- Needed: 20,000 a year, four to each cell holder.
- Purpose: presses a glass cell forward against its seat with 0.5 to 2 N, and lets it slide in from above and out again by hand.
- Datum: middle of this part's top edge, on the upright ABS bar that carries it.
- Bar: two blind holes, 1.85 mm diameter, 1.7 deep, 8 apart, 3.2 mm below datum. Under load the bar yields about 0.3 mm at the height of the push.
- Cell: back face 3.85 mm in front of the bar, foot 34.4 mm below datum, 12.5 mm wide. Its middle 10 mm is optical, and the middle 7 mm must stay clear where the spring presses.
- Channel: 12.8 mm wide at its narrowest beside this part; the bar can shift 0.2 mm sideways.
- Behind, 30 mm below datum, the bar's leg lies 0.7 mm further back than the mounting face.
- Washed with water and detergent, 5 to 50 °C. Wet cells and spills also bring ethanol and bleach.

Two leaves straddle the optical face. They slope forward at 7° to crests 10 mm apart, which stand 1.25 mm into the cell's space. The bar yields 0.3 mm, so the leaves bend about 1 mm, for an estimated 1 N, still to be tested.

Each leaf tapers from 1.6 to 1.1 mm thick and narrows towards the crest, which evens out the stress. At the root it is 0.5 N × 17.9 mm / (2.26 × 1.6² / 6 mm³) = 9 MPa, modest for dry ABS. Ethanol can craze ABS that stays bent, so clips pressing on a cell must still be tested wet with it. Below the crests the tails turn back; in an overload they land on the leg, 2.4 mm behind them.

ABS also welds to the bar. Two 1.8 mm pegs square the clip, and an 11 mm ridge near the top edge melts into the joint, where the leaves' moment pulls hardest. The weld carries 1 N × 20.9 / 3.4 = 6 N over 11 × 0.8 mm, or 0.7 MPa.

The clip is moulded flat and parted along its back.

The part in FreeCAD (millimetres):

```python
"""Spring clip."""

import FreeCAD as App
import Part
from FreeCAD import Vector
from math import radians, tan

DRAFT = 0.5  # deep faces lean so much
EDGE_DRAFT = 1  # shallow faces
CELL_W = 12.5
CELL_WALL = 1.25
CLIP_W, CLIP_T, CLIP_SLOPE, SHOULDER_R = 12.4, 2, 7, 0.6
HEAD_H, SLOT_W, SLOT_DROP, SLOT_R = 4.6, 3.3, 1.9, 0.4
THROAT_W, FORK_W, FORK_DROP = 6.6, 7.8, 7.6
ROOT_T, CREST_T, CREST_DROP, BLEND_R = 1.6, 1.1, 26.5, 4  # the leaves taper, for an even stress
CREST_GAP = CELL_W - 2 * CELL_WALL  # the crests bear on the cuvette's side walls only
TAIL_W = 12.1  # over both tails, clear of the channel's walls
TAIL_L, TAIL_SLOPE = 3.5, 35  # the tails turn back and land on the legs as an overload stop
PEG_D, PEG_L, PEG_PITCH, PEG_DROP = 1.8, 1.4, 8, 3.2  # two pegs square the clip for welding
RIDGE_L, RIDGE_W, RIDGE_H, RIDGE_DROP = 11, 0.8, 0.4, 1.2


def run(height, angle):
    """How far a face that leans by angle moves over height."""
    return height * tan(radians(angle))


REACH = CLIP_T + run(CREST_DROP, CLIP_SLOPE)  # free, to the crest's corner; a cuvette bends the leaves back 1 with 1 N
# Corners are (across, z, fillet radius)
CLIP_BACK = [(0, 0, 0), (0, -HEAD_H, 0),
             (ROOT_T - CLIP_T - run(FORK_DROP, CLIP_SLOPE), -FORK_DROP, BLEND_R),
             (CREST_T - REACH, -CREST_DROP, BLEND_R),
             (CREST_T - REACH + run(TAIL_L, TAIL_SLOPE), -CREST_DROP - TAIL_L, 0)]


def outline(corners, across, inset=0):
    """A closed upright wire with rounded corners, given counterclockwise, its sides moved inward by inset."""
    normal = across.cross(Vector(0, 0, 1))
    points = [across * u + Vector(0, 0, z) for u, z, r in corners]
    # Inward normal of the side that ends at each corner
    inward = [normal.cross((p - points[i - 1]).normalize()) for i, p in enumerate(points)]
    paths = []
    for i, p in enumerate(points):
        a, b = inward[i], inward[(i + 1) % len(points)]
        miter = (a + b) * (1 / (1 + a.dot(b)))
        radius = corners[i][2]
        if radius:
            if a.cross(b).dot(normal) < 0:  # a hollow corner has its centre outside
                radius = -radius
            centre = p + miter * radius
            middle = (a + b).normalize()
            paths.append([centre - n * (radius - inset) for n in (a, middle, b)])
        else:
            paths.append([p + miter * inset])
    edges = []
    for i, path in enumerate(paths):
        if len(path) == 3:
            edges.append(Part.Arc(*path).toShape())
        edges.append(Part.LineSegment(path[-1], paths[(i + 1) % len(paths)][0]).toShape())
    return Part.Wire(edges)


length = CREST_DROP + TAIL_L

# Outline: a fork whose two leaves narrow to the crest and leave the cuvette's window clear
half = [(SLOT_W / 2, -SLOT_DROP, SLOT_R), (SLOT_W / 2, -HEAD_H, SLOT_R), (THROAT_W / 2, -HEAD_H, SLOT_R),
        (FORK_W / 2, -FORK_DROP, 0), (CREST_GAP / 2, TAIL_L - CREST_DROP, 0), (CREST_GAP / 2, -length, 0)]
fork = [(CLIP_W / 2, 0, 0), (-CLIP_W / 2, 0, 0), (-TAIL_W / 2, -length, 0),
        *[(-x, z, r) for x, z, r in half[::-1]], *half, (TAIL_W / 2, -length, 0)]
back = outline(fork, Vector(1, 0, 0))
front = outline(fork, Vector(1, 0, 0), run(REACH, DRAFT)).translated(Vector(0, -REACH, 0))
clip = Part.makeLoft([back, front], True, True)

# Section: head, sloping leaf and tail, blended at root and crest
section = outline([(-CLIP_T, 0, SHOULDER_R), (-REACH, -CREST_DROP, BLEND_R),
                   (run(TAIL_L, TAIL_SLOPE) - REACH, -length, 0), *CLIP_BACK[::-1]], Vector(0, 1, 0))
section = Part.Face(section.translated(Vector(-CLIP_W, 0, 0)))
clip = clip.common(section.extrude(Vector(2 * CLIP_W, 0, 0)))

# Pegs, and the ridge across the top of the head, where the leaves' moment pulls
pegs = [Part.makeCone(PEG_D / 2, PEG_D / 2 - run(PEG_L, EDGE_DRAFT), PEG_L,
                      Vector(x, 0, -PEG_DROP), Vector(0, 1, 0))
        for x in (-PEG_PITCH / 2, PEG_PITCH / 2)]
ridge = Part.Face(Part.makePolygon([
    Vector(-RIDGE_L / 2, 0, -RIDGE_DROP - RIDGE_W / 2),
    Vector(-RIDGE_L / 2, RIDGE_H, -RIDGE_DROP),
    Vector(-RIDGE_L / 2, 0, -RIDGE_DROP + RIDGE_W / 2),
    Vector(-RIDGE_L / 2, 0, -RIDGE_DROP - RIDGE_W / 2),
])).extrude(Vector(RIDGE_L, 0, 0))

result = clip.multiFuse([*pegs, ridge]).removeSplitter()
Part.show(result)
```
